A robot lifts trays from below, and this is the piece that goes under them. Take x from the middle line and y from the tool's front.

- Tray: 150 mm deep, middle at y = 236, floor 52 mm above its stand. Its 20 mm feet stand at x = ±70 and, in the path of entry, at x = 0.
- Two 6 mm m6 steel pins stand up at (±44, 236) to locate the tray. Nothing but your part retains them.
- Four 24 x 44 mm rubber pads lie at x = ±44, y = 188 and 284.
- Tool above: M4 threads, 8 mm deep, at (±44, 40), (±53, 90) and (±53, 140). Its side plates lie on top of you as far as y = 154.
- Camera above: M3 threads at (±15, 23).

The tray weighs 35 N. Nothing may stand out below. 30 a year.

The foot at x = 0 has to pass up the middle, so the plate becomes two tines with a 60 mm gap from y = 104. Each is 28 mm wide, room for a 24 mm pad. The outside is 116 mm, 2 mm clear of the outer feet on each side, and the length of 310 mm carries all four pads.

At 5 mm thick it slips easily under the tray. The side plates lie above and the tray pulls the tines away from them, so the bending starts at the last screws, 96 mm short of the tray's middle: 35 N × 96 mm over two tines gives 14 MPa, or 19 MPa where the countersunk holes weaken them, and about 0.25 mm of sag at the tray's middle.

The pins decide the material. Their seats are reamed to 5.98 mm, so that every m6 pin is tight. At the tightest fit the edge of the hole sees about 420 MPa, which 6061 would not bear and 7075-T6 does.

The plate is laser cut, drilled in a jig and anodised. The pins' seats are reamed only after that: a coat of 10 µm would close them by about 0.01 mm and bring the edge of the hole to about 550 MPa, more than 7075-T6 bears. All screws are countersunk from below, and the inner corners have a 15 mm radius.

The model, in FreeCAD:

```python
"""Fork."""

import FreeCAD as App
import Part
from FreeCAD import Vector

CLEARANCE = {3: 3.4, 4: 4.5, 5: 5.5, 6: 6.6, 8: 9}
SUNK_HEAD = 2.24  # ISO 10642: head over thread
TOOL_W = 116
TOOL_WALL = 8
CHEEK_T = 10
CHEEK_TOP_L = 104
CHEEK_L = 154
FORK_L = 310
FORK_T = 5
TINE_W = 28
TRAY_L = 150
TRAY_ROOM = 7
TRAY_PIN_D = 6
TRAY_PIN_Y = CHEEK_L + TRAY_ROOM + TRAY_L / 2  # the tray lies clear of the cheeks, on all four pads
PIN_PRESS = 0.02  # only their fit holds the tray pins (ISO 2338, m6), so their seats take an undersize reamer
FORK_SCREW_YS = (40, 90, 140)
CAMERA, CAMERA_IN, CAMERA_SCREWS = (52, 30, 30), 8, 30


def cleared(points, m, depth):
    """Clearance holes for countersunk screws of thread m."""
    d = CLEARANCE[m]
    sink = round(SUNK_HEAD * m, 2)
    sink_depth = (sink - d) / 2
    cutters = []
    for x, y in points:
        head = Part.makeCone(sink / 2, d / 2, sink_depth, Vector(x, y, 0))
        shank = Part.makeCylinder(d / 2, depth - sink_depth, Vector(x, y, sink_depth))
        cutters.append(head.fuse(shank))
    return cutters


def extruded_outline(points, thickness):
    """A plate on XY through corners (u, v); a third number rounds that corner."""
    corners = [Vector(p[0], p[1], 0) for p in points]
    solid = Part.Face(Part.makePolygon(corners + corners[:1])).extrude(Vector(0, 0, thickness))
    for u, v, radius in (p for p in points if len(p) > 2):
        middle = Vector(u, v, thickness / 2)
        solid = solid.makeFillet(radius, [e for e in solid.Edges if e.CenterOfMass.distanceToPoint(middle) < 0.001])
    return solid


TOOL_BODY_W = TOOL_W - 2 * CHEEK_T
FORK_SCREWS = [(sx * x, y) for sx in (-1, 1) for x, y in (((TOOL_BODY_W - TOOL_WALL) / 2, FORK_SCREW_YS[0]), *(((TOOL_W - CHEEK_T) / 2, y) for y in FORK_SCREW_YS[1:]))]
FORK_OUTLINE = [(-TOOL_W / 2, 0), (TOOL_W / 2, 0), (TOOL_W / 2, FORK_L, 6), (TOOL_W / 2 - TINE_W, FORK_L, 6), (TOOL_W / 2 - TINE_W, CHEEK_TOP_L, 15), (TINE_W - TOOL_W / 2, CHEEK_TOP_L, 15), (TINE_W - TOOL_W / 2, FORK_L, 6), (-TOOL_W / 2, FORK_L, 6)]
FORK_SCREW_HOLES = cleared(FORK_SCREWS, 4, FORK_T)
TINE_XS = (-(TOOL_W - TINE_W) / 2, (TOOL_W - TINE_W) / 2)
TRAY_PIN_SEATS = [Part.makeCylinder((TRAY_PIN_D - PIN_PRESS) / 2, FORK_T, Vector(x, TRAY_PIN_Y, 0)) for x in TINE_XS]
CAMERA_HOLES = cleared([(x, CAMERA_IN + CAMERA[1] / 2) for x in (-CAMERA_SCREWS / 2, CAMERA_SCREWS / 2)], 3, FORK_T)
holes = FORK_SCREW_HOLES + CAMERA_HOLES + TRAY_PIN_SEATS

plate = extruded_outline(FORK_OUTLINE, FORK_T)
for hole in holes:
    plate = plate.cut(hole)

result = plate
Part.show(result)
```
